A handwheel turns this shaft, whose worm drives the 90-tooth wheel of a rotary table. Distances run from the worm's middle towards the handwheel.

- Wheel: nitrided steel, 13 mm wide, normal module 1.5, right-hand helix of 3.5 degrees, 14.5 degree flanks, centres 79.9 mm apart. Point contact, about 1,070 MPa (estimate).
- The wheel must not drive the shaft back.
- Iron sleeve: 20 mm bore from 40 to 150 mm, inner mouth 22 mm. Oil inboard, grease outboard.
- At 150 mm: a 6 mm thrust washer, driven by a 2 mm pin, and two 6 mm nuts, M20x1.
- Handwheel: 14 mm bore from 169 to 187 mm, key 5 x 5 x 12, then a 2.5 mm washer and a 14.4 mm M12 nut.
- Room at the worm: 29 mm across, ending at -26 mm.
- 2.6 N m from the hand; 700 N thrust both ways.
- 400 a year.

The wheel's 3.5 degree helix calls for a single-start worm with the same lead angle. Its pitch diameter is then 1.5 / sin 3.5 = 24.6 mm, and 27.6 mm over the threads fits the room. Since tan 3.5 is 0.061, it holds while friction stays above about 0.06.

Point contact at about 1,070 MPa needs a very hard skin, so the shaft is turned from nitriding steel and nitrided, and its journals are ground. Flank life is still to be tested.

The worm is 36 mm long. Necks of 19.5 mm on both sides lie below its 20.8 mm root, so the thread cutter runs out freely. A collar left at full diameter bears on the sleeve's inner end: 700 N on 174 mm2 is 4 MPa.

In the sleeve the shaft is relieved to 19 mm from 78 to 128 mm. This space holds grease, and an O-ring at 72 mm parts it from the oil.

The model, in build123d:

```python
"""Worm shaft."""

from math import cos, pi, radians, sin, tan
from build123d import *

PITCH = {5: 0.8, 6: 1, 8: 1.25, 10: 1.5, 12: 1.75}
PLAY = 0.04
EDGE = 0.5
SEAL_W = 2.65
SEAL_DEPTH = 1.65
TABLE_ANGLE = 32.5
MODULE = 1.5
TEETH = 90
HELIX = 3.5
PRESSURE = 14.5
LEAD = pi * MODULE / cos(radians(HELIX))
WORM_PD = MODULE / sin(radians(HELIX))
WORM_D = WORM_PD + 2 * MODULE
WORM_ROOT = WORM_PD - 2.5 * MODULE
WORM_TIP = LEAD / 2 - 2.5 * MODULE * tan(radians(PRESSURE))  # the groove's width at its root
MESH_ANGLE = 70
WORM_PHASE = -((TABLE_ANGLE + 90) * TEETH + MESH_ANGLE) / 360 % 1 * LEAD  # the worm's groove faces a tooth
THRUST_Z = 40
SLEEVE_FACE = 150
SHAFT_D, SHAFT_START, NECK_D, NECK_Z, WORM_L = 20, -24, 19.5, 34, 36
SHAFT_SEAL_Z, CHAMBER_Z, CHAMBER_L, CHAMBER_D = 72, 78, 50, 19  # the inner journal runs in the oil bath
WASHER_T = 6
PIN_HOLE = 2.05
PIN_L = 6
PIN_PROUD = 1.5
NUT_THREAD = 20
PIN_Z, SEAT_Z, SEAT_D, SHAFT_END = SLEEVE_FACE + 1.5, 169, 14, 207
KEY_W = 5
KEY_L = 12
KEY_Z = 176.5
KEY_DEPTH = 3
HANDWHEEL_Z = 151
WELL_Z = 36
DOWN = (Align.CENTER, Align.CENTER, Align.MAX)


def stepped(z, *steps):
    """(r, z) outline of a shaft from z through (diameter, end) steps, with its outer corners chamfered."""
    points, sizes = [], [0, *(d for d, _ in steps), 0]
    for before, (d, end), after in zip(sizes, steps, sizes[2:]):
        a, b = (EDGE if d - other >= 4 * EDGE else (d - other) / 2 for other in (before, after))
        points += [(d / 2 - a, z), (d / 2, z + a)] if a > 0 else [(d / 2, z)]
        points += [(d / 2, end - b), (d / 2 - b, end)] if b > 0 else [(d / 2, end)]
        z = end
    return list(dict.fromkeys(points))


def turned(outside, inside=None, mode=Mode.ADD):
    """Revolves what lies between two outlines. A third number in a point is the radius of the arc that ends there."""
    points = outside + (inside or [(0, outside[0][1]), (0, outside[-1][1])])[::-1]
    with BuildSketch(Plane.XZ) as section:
        with BuildLine():
            for a, b in zip(points, points[1:] + points[:1]):
                RadiusArc(a[:2], b[:2], b[2]) if len(b) == 3 else Line(a[:2], b)
        make_face()
    revolve(section.sketch, Axis.Z, mode=mode)


def groove(d, root, z, width):
    turned([(d / 2 + 1, z), (d / 2 + 1, z + width)], [(root / 2, z), (root / 2, z + width)], Mode.SUBTRACT)


def seal_groove(d, z, depth=SEAL_DEPTH):
    return d, d - 2 * depth, z, SEAL_W


def relief(d, z, way, pitch=None):
    """The groove in which a thread ends at the shoulder z; the thread lies on the side `way`."""
    pitch = pitch or PITCH[d]
    width = max(2, 1.6 * pitch)
    return d, d - 1.5 * pitch, min(z, z + way * width), width


def hole(d, depth):
    Cylinder(d / 2, depth, align=DOWN, mode=Mode.SUBTRACT)


def radial(r, angle, z):
    """A place on a cylinder about z, looking outward."""
    return Rot(0, 0, angle) * Pos(r, 0, z) * Rot(0, 90, 0)


JOURNAL_TO, SEAT_TO = SLEEVE_FACE + WASHER_T - 2, HANDWHEEL_Z + WELL_Z - 3
SHAFT_NECKS = [(WORM_D, NECK_D, WORM_L / 2, NECK_Z - WORM_L / 2), (WORM_D, NECK_D, SHAFT_START, -SHAFT_START - WORM_L / 2),
               (SHAFT_D, CHAMBER_D, CHAMBER_Z, CHAMBER_L)]
SHAFT_GROOVES = [relief(12, SEAT_TO, 1), relief(NUT_THREAD, JOURNAL_TO, 1, 1), seal_groove(SHAFT_D, SHAFT_SEAL_Z)]


def shaft_outline(stock=0):
    """With grinding stock on the journals."""
    return stepped(SHAFT_START, (WORM_D, THRUST_Z), (SHAFT_D - PLAY + 2 * stock, JOURNAL_TO),
                   (NUT_THREAD, SEAT_Z), (SEAT_D - PLAY, SEAT_TO), (12, SHAFT_END))


depth, turns = 2.5 * MODULE, int(WORM_L / LEAD / 2) + 1
mouth = WORM_TIP + 2 * depth * tan(radians(PRESSURE))
with BuildPart() as one_turn:
    with BuildLine():
        Helix(LEAD, LEAD, WORM_PD / 2)
    with BuildSketch(Plane.XZ):
        with Locations((WORM_ROOT / 2, 0)):
            Polygon((0, -WORM_TIP / 2), (depth, -mouth / 2), (depth, mouth / 2), (0, WORM_TIP / 2), align=None)
    sweep(is_frenet=True)
with BuildPart() as shaft:
    turned(shaft_outline())
    for cut in SHAFT_NECKS + SHAFT_GROOVES:
        groove(*cut)
    for k in range(-turns - 1, turns + 1):
        with Locations((0, 0, WORM_PHASE + k * LEAD)):
            add(one_turn.part, mode=Mode.SUBTRACT)
    with BuildSketch(radial(SEAT_D / 2, 0, KEY_Z)):
        SlotOverall(KEY_L, KEY_W)
    extrude(amount=-KEY_DEPTH, mode=Mode.SUBTRACT)
    with Locations(radial(SHAFT_D / 2, 0, PIN_Z)):
        hole(PIN_HOLE, PIN_L - PIN_PROUD)

result = shaft.part
```
